- We need 3,000 a year of a fan that cools a router spindle. It draws air in from the rear and throws it outward into a cowl, which leads it forward into ducts at the motor's four corners.
- It turns with the shaft at up to 18,000 rpm, clockwise seen from the rear.
- Positions are in mm behind the shoulder on the shaft that it sits against.
- Shaft end: 11.98 mm, with two flats 9.95 mm apart, 0 to 11.7. An M5 screw with a 15 mm washer clamps the hub at 12.
- Rear shield, standing still: face at −4, with a collar 32 mm across that reaches to −0.8. Dust must be kept from the bearings inside it.
- Cowl: room for a 76 mm circle; a standing inlet ring, 55 mm inside, at 17.
- Air carries fine dust and metal chips.

Blades, disc and hub in one piece suit die casting, and aluminium A380 keeps the turning mass low. Faces along the draw have draft, and disc and blades are close in thickness, 2.5 and 2.4 mm at the root. The bore is drilled and broached afterwards to 12 mm with flats 10 mm apart, which drive the fan.

The disc is 68 mm across, which leaves 4 mm to the cowl's room. Seven blades stand on its rear side and trail the rotation by 15°. They run into the hub and so brace the disc. I estimate 26 MPa at full speed, still to be tested.

The blades' rear edges rise from the hub to full height at 44 mm diameter. This leaves an open eye for the air and room for the washer. At 16 mm they stop 1 mm short of the inlet ring, so little air circles back.

On the front, a skirt 3.2 mm long runs round the shield's collar without touching and slows dust on its way to the bearings.

The model, in OpenSCAD:

```openscad
// Fan.

$fn = 180;

GAP = 0.5;  // labyrinth gap
CAST_DRAFT = 2;
ROOT_R = 0.6;
// labyrinth: the fan's skirt runs round a collar on the shield
MAZE_D = 32;
MAZE_L = 3.2;
SKIRT_T = 2;
FAN_D = 68;
FAN_T = 2.5;
FAN_HUB_D = 18;
FAN_HUB_L = 12;
FAN_SEAT = 12;
FAN_AF = 10;
BLADES = 7;
BLADE_H = 13.5;
BLADE_T = 2.4;
BLADE_L = 25.5;
BLADE_ROOT = 7.5;
BLADE_LEAN = 15;
// the blades rise from the hub to the eye
FAN_H = FAN_T + BLADE_H;
FAN_EYE_D = 44;
BLADE_STEP = 2;

ROOT_STEPS = 12;
SINK = FAN_T / 2;  // how far hub and blades reach into the disc
eps = 0.01;

// A drafted wall at x = w on the disc's face, from its filleted root to its top.
function flank(w, h) =
    let (x = w + ROOT_R * (1 - sin(CAST_DRAFT)) / cos(CAST_DRAFT))
    concat(
        [[x, -SINK]],
        [for (i = [0 : ROOT_STEPS])
            let (a = 270 - i * (90 - CAST_DRAFT) / ROOT_STEPS)
            [x + ROOT_R * cos(a), ROOT_R + ROOT_R * sin(a)]],
        [[w - h * tan(CAST_DRAFT), h]]
    );

module rib_section(width, h) {
    right = flank(width / 2, h);
    n = len(right);
    polygon(concat(right, [for (i = [n - 1 : -1 : 0]) [-right[i][0], right[i][1]]]));
}

module blade() {
    translate([BLADE_L / 2, 0, 0])
        intersection() {
            rotate([90, 0, 0])
                linear_extrude(height = BLADE_T + 4 * ROOT_R, center = true)
                    rib_section(BLADE_L, BLADE_H);
            rotate([90, 0, 90])
                linear_extrude(height = BLADE_L + 4 * ROOT_R, center = true)
                    rib_section(BLADE_T, BLADE_H);
        }
}

module blades() {
    low = FAN_HUB_L - BLADE_STEP;
    difference() {
        for (i = [0 : BLADES - 1])
            rotate([0, 0, i * 360 / BLADES])
                translate([BLADE_ROOT, 0, FAN_T])
                    rotate([0, 0, BLADE_LEAN])
                        blade();
        rotate_extrude()
            polygon([
                [0, low],
                [FAN_SEAT / 2, low],
                [FAN_EYE_D / 2, FAN_H],
                [FAN_EYE_D / 2, FAN_H + 1],
                [0, FAN_H + 1]
            ]);
    }
}

module hub() {
    h = FAN_HUB_L - FAN_T;
    translate([0, 0, FAN_T])
        rotate_extrude()
            polygon(concat(
                [[0, -SINK]],
                flank(FAN_HUB_D / 2 - FAN_T * tan(CAST_DRAFT), h),
                [[0, h]]
            ));
}

module skirt() {
    inner = MAZE_D / 2 + GAP / 2;
    outer = inner + SKIRT_T;
    draft = MAZE_L * tan(3 * CAST_DRAFT);
    rotate_extrude()
        polygon([
            [inner + draft, -MAZE_L],
            [outer - draft, -MAZE_L],
            [outer, 0],
            [outer, SINK],
            [inner, SINK],
            [inner, 0]
        ]);
}

module fan_bore() {
    intersection() {
        circle(d = FAN_SEAT);
        square([FAN_HUB_D, FAN_AF], center = true);
    }
}

// The blades run into the hub, and brace the disc.
module fan_casting() {
    cylinder(h = FAN_T, r1 = FAN_D / 2, r2 = FAN_D / 2 - FAN_T * tan(CAST_DRAFT));
    blades();
    hub();
    skirt();
}

difference() {
    fan_casting();
    translate([0, 0, -eps])
        linear_extrude(height = FAN_HUB_L + 2 * eps)
            fan_bore();
}
```
